Needed 800 times a year, this is the gripping face of a prosthetic finger, pressed on objects with up to 32 N and exposed to rain, sweat and kitchen splashes. From the fingertip's bend (y toward the palm, z toward the tip) its nylon seat runs from (3.6,2) to (7.6,15), and slopes off from these ends toward (10,-1.5) on the palm side and (1,18) on the back, on a tip 11.8 mm wide that ends at z 19.5. In the seat's middle is a groove 2 mm wide from z 3.6 to 14.2, rounded at its inner end to a radius of 2.4 mm round a 1.7 mm screw that crosses it at (1.9,6). From there its floor rises toward the tip, from (0.1,7.5) to (5.2,13.6).

The pad has to grip wet things and stay on when it is dragged sideways. EPDM stands water and weather, and is compression moulded in a simple two-part mould. Cooking oil and fat swell and soften it, so the wearer must be told to wash such splashes off with soap soon.

Its outer face continues the finger's skin, so no edge stands up to catch. Above the seat it is about 5 mm thick, enough to give round a small object.

Glue alone would peel from the edge. A 2 mm keel therefore fills the groove, and the crossing screw passes through it in a 1.8 mm hole with 1.5 mm of rubber all round. The screw holds the pad against a pull, the keel's flanks take the sideways drag, and the glue only has to seal and keep the rim down.

The part in CadQuery (millimetres):

```python
"""Finger pad. z = 0 at the fingertip's bend."""

import math
import cadquery as cq

MIDDLE = 28  # the middle finger's middle segment
PAD_SCREW = (1.9, 6)
TAPPER_D = 1.7
PAD_LINE = [(10, -1.5), (3.6, 2), (7.6, 15), (1, 18)]  # from the fingertip's bend
PAD_KEEL_W, PAD_KEEL = 2, [(*PAD_SCREW, 2.4), (5.5, 5.5, 1.5), (6.4, 12.6, 1.6)]


def distal_rows(middle):
    return [(-5, 6.6, -7, 6.9, 3.6), (3, 6.8, -7.2, 7.2, 3.4), (0.45 * middle, 6.7, -7.2, 6.6, 2.6), (middle - 3.5, 6.5, -7.2, 6, 2.4), (middle - 0.5, 6.1, -6.2, 5.5, 2.4),
            (middle + 4.5, 5.9, -3.2, 9, 2.4), (middle + 10, 5.6, -0.4, 11.4, 2.4), (middle + 15, 5.3, 2.2, 12.6, 2.4), (middle + 18, 4.1, 4.6, 12.2, 2.3), (middle + 19.5, 1.5, 7.4, 10.2, 2.1)]


def polar(r, angle, about=(0, 0)):
    return about[0] + r * math.cos(math.radians(angle)), about[1] + r * math.sin(math.radians(angle))


def across(width):
    """A (y, z) workplane from which to extrude width about the middle."""
    return cq.Workplane("YZ").workplane(offset=-width / 2)


def belt(plane, wheels):
    """An outline on the plane: a belt laid anticlockwise round circles (u, v, radius)."""
    runs = []
    for (u, v, r), (p, q, s) in zip(wheels, wheels[1:] + wheels[:1]):
        normal = math.degrees(math.atan2(q - v, p - u) - math.acos((r - s) / math.hypot(p - u, q - v)))
        runs.append((polar(r, normal, (u, v)), polar(s, normal, (p, q)), normal))
    path = plane.moveTo(*runs[-1][1])
    for (u, v, r), before, after in zip(wheels, runs[-1:] + runs[:-1], runs):
        turn = (after[2] - before[2]) % 360
        path = path.threePointArc(polar(r, before[2] + turn / 2, (u, v)), after[0]).lineTo(*after[1])
    return path.close()


def between(rows, count, spacing):
    """Rows at even steps on smooth curves that pass through the given ones and never overshoot them."""
    steps = [spacing(a, b) for a, b in zip(rows, rows[1:])]
    rates = [[(v - u) / h for u, v in zip(a, b)] for a, b, h in zip(rows, rows[1:], steps)]
    slopes = [rates[0], *([2 * p * q / (p + q) if p * q > 0 else 0 for p, q in zip(a, b)] for a, b in zip(rates, rates[1:])), rates[-1]]
    out = []
    for i in range(count):
        s, k = i * sum(steps) / (count - 1), 0
        while k < len(steps) - 1 and s > steps[k]:
            s, k = s - steps[k], k + 1
        t, h = s / steps[k], steps[k]
        out.append([(1 + 2 * t) * (1 - t) ** 2 * a + t * (1 - t) ** 2 * h * p + t * t * (3 - 2 * t) * b + t * t * (t - 1) * h * q
                    for a, b, p, q in zip(rows[k], rows[k + 1], slopes[k], slopes[k + 1])])
    return out


def loop(points):
    edge = cq.Edge.makeSpline([cq.Vector(*p) for p in points], periodic=True, parameters=list(range(len(points) + 1)))
    return cq.Wire.assembleEdges([edge])


def oval(angle, fullness):
    """A point on the unit superellipse: fullness 2 is a circle, 4 nearly a square."""
    c, s = polar(1, angle)
    r = (abs(c) ** fullness + abs(s) ** fullness) ** (-1 / fullness)
    return r * c, r * s


def limb(rows):
    """A smooth segment along z through rows (z, half width, back, palm side, fullness)."""
    sections = []
    for z, half, y0, y1, n in between(rows, 24, lambda a, b: math.hypot(b[0] - a[0], max(abs(v - u) for u, v in zip(a[1:4], b[1:4])))):
        ring = [oval(67.5 + 22.5 * k, n) for k in range(16)]
        sections.append(loop([(half * u, (y0 + y1) / 2 + (y1 - y0) / 2 * v, z) for u, v in ring]))
    return cq.Solid.makeLoft(sections)


def pad_zone(points):
    """Corners round all that lies on the palm side of a pad's seat."""
    return [*points, (points[-1][0], points[-1][1] + 10), (20, points[-1][1] + 10), (20, points[0][1])]


fingertip = limb([(z - MIDDLE, *row) for z, *row in distal_rows(MIDDLE)])
zone = across(20).polyline(pad_zone(PAD_LINE)).close().extrude(20)
keel = belt(across(PAD_KEEL_W), PAD_KEEL).extrude(PAD_KEEL_W)
screw_hole = across(PAD_KEEL_W).center(*PAD_SCREW).circle((TAPPER_D + 0.1) / 2).extrude(PAD_KEEL_W)

result = cq.Workplane(obj=fingertip).intersect(zone).union(keel).cut(screw_hole)
```
